A 16.5 mm syringe barrel serves as a toy's hydraulic cylinder, held between two 2.5 mm side plates with inner faces 18.5 mm apart. Its flange takes the thrust elsewhere; this cross plate steadies the barrel's rear part and ties the sides together, and its neighbours are slots in both sides for tabs 10 mm high and 2.5 thick, centred on the barrel's axis. Since the cylinder swings on a post set to one side, the barrel presses sideways on the plate with about 5 N, toward the post or away from it. On the post's side there is 15 mm of room from the axis, on the other a cover at 9 mm. The barrel comes with its 4.5 mm hose fitted and filled, and the hose must not be taken off; the yearly number is 60,000.

A closed ring would have to be threaded over the whole hose, so the plate is a hook: the hose goes in through its open side, then the plate slides forward over the barrel. It is laser-cut from 2.5 mm MDF.

The hole is 16.75 mm and the plate ends 5 mm past the axis on the cover's side. The bore then reaches about two thirds of the way round. Its mouth is 13.4 mm wide, which passes the hose but not the 16.5 mm barrel, so the barrel is held in both directions.

On the post's side the plate reaches 12 mm from the axis, which leaves a bar 3.6 mm deep behind the hole to join the two halves.

The body is 18.5 mm wide and spaces the sides. Its 10 mm tabs go 3.5 mm beyond them and are necked for silicone rings, which stop the sides from spreading and letting go of the barrel.

CAD program (build123d, mm):

```python
"""End plate."""

from build123d import *

T = 2.5  # fibreboard, bought with its face printed
PLAY = 0.25  # between plates that move past each other
TAB = 10
TAB_R = 1
CORD = 1.6  # silicone lock ring
NECK = 0.5  # notch in each edge of a tab, for its ring
HEAD = 3.5  # a ringed tab beyond the plate that it locks
POST_D = 5
POST_HOLE = POST_D + PLAY
BARREL_D = 16.5
FORE_Y = 10.5  # to the middle of a side plate
CASE_HALF = 9
TIE_H = 2 * CASE_HALF
END_PLATE_BACK = 12


def outline(*points, radius=0, mode=Mode.ADD):
    """A closed outline in the sketch, with its corners rounded."""
    face = Face(Wire.make_polygon(points))
    face = face.fillet_2d(radius, face.vertices()) if radius else face
    add(face if face.normal_at().Z > 0 else -face, mode=mode)


def both_sides(*points):
    """Points on the +y side, then their mirror images on the way back."""
    return [*points, *((x, -y) for x, y in reversed(points) if y)]


def tabs(points, turn, high, width=TAB, ring=False):
    """Tabs that stand out toward "turn"; with ring, a neck and a head follow the plate that they pass."""
    length = high + (HEAD if ring else 0)
    with Locations(*(Pos(*p) * Rot(0, 0, turn) for p in points)):
        with Locations((length / 2 - TAB_R, 0)):
            RectangleRounded(length + 2 * TAB_R, width, TAB_R if length > T else TAB_R / 2)
        if ring:
            with Locations(*((high + CORD / 2, s * (width / 2 - NECK + CORD / 2)) for s in (-1, 1))):
                Circle(CORD / 2, mode=Mode.SUBTRACT)


def holes(points, diameter=POST_HOLE):
    with Locations(*points):
        Circle(diameter / 2, mode=Mode.SUBTRACT)


FORE_HALF = FORE_Y - T / 2


def tie_blank(low=-TIE_H / 2, high=TIE_H / 2):
    """A ringed cross plate between two sides."""
    outline(*((y, z) for z, y in both_sides((low, FORE_HALF), (high, FORE_HALF))))
    tabs([(FORE_HALF, 0)], 0, T, ring=True)
    tabs([(-FORE_HALF, 0)], 180, T, ring=True)


with BuildPart() as part:
    with BuildSketch():
        tie_blank(-TAB / 2, END_PLATE_BACK)
        holes([(0, 0)], BARREL_D + PLAY)  # reaches two thirds round the barrel
    extrude(amount=T)

result = part.part
```
